Eight of these posts hold a quadcopter's top plate 35 mm above its floor plate. An M3 screw enters each end square to the plates, up to 6 mm deep, and is tightened to about 1 kN. In flight the battery and payload press on a post with up to 20 N, and a lift by one end of the craft can put 35 N on it, either way. On two of the posts a rubbery antenna mount grips the lowest 4 mm, which must be 6 mm across. The craft flies outdoors, and every gram counts. That makes 24,000 posts a year.

At 24,000 a year this should be a short job on a bar lathe, so I start from 6 mm bright bar and leave its skin on both ends, where the plates and the antenna mount bear. Aluminium 6061-T6 is light and takes a good M3 thread.

Each end is drilled 11 mm deep and threaded for 8 mm, which leaves 2 mm beyond the longest screw; the middle stays solid. Between the ends the post is turned down to 5 mm, which saves about 0.6 g each, nearly 5 g on the craft. The tightened screw squeezes only the post's end, between the plate and the threads it pulls on: the end face, 5.4 mm across within its chamfer, has 15.8 mm² round the thread and carries 1,000 / 15.8 = 63 MPa, about a quarter of the alloy's yield strength. Hardly any of this reaches the waist. The smallest section is where the waist lies over the thread: its 12.6 mm² carries the loads of flight and handling, at most 35 / 12.6 = 2.8 MPa. Both ends are alike, so it can't be fitted wrongly. It is anodised against weather.

The part in CadQuery (millimetres):

```python
"""Standoff."""

import cadquery as cq

STANDOFF_H = 35
STANDOFF_D, STANDOFF_WAIST, STANDOFF_END, STANDOFF_THREAD, STANDOFF_DRILL = 6, 5, 4, 8, 11


def turned(points):
    """A section (radius, z) revolved about z."""
    return cq.Workplane("XZ").polyline(points).close().revolve(360, (0, 0), (0, 1))


r, waist, step = STANDOFF_D / 2, STANDOFF_WAIST / 2, STANDOFF_END
half = [
    (0, STANDOFF_DRILL + 0.75),
    (1.25, STANDOFF_DRILL),
    (1.25, STANDOFF_THREAD),
    (1.5, STANDOFF_THREAD),
    (1.5, 0),
    (r - 0.3, 0),
    (r, 0.3),
    (r, step),
    (waist, step + 1.5),
]
standoff = turned(half + [(x, STANDOFF_H - z) for x, z in reversed(half)])

result = standoff
```
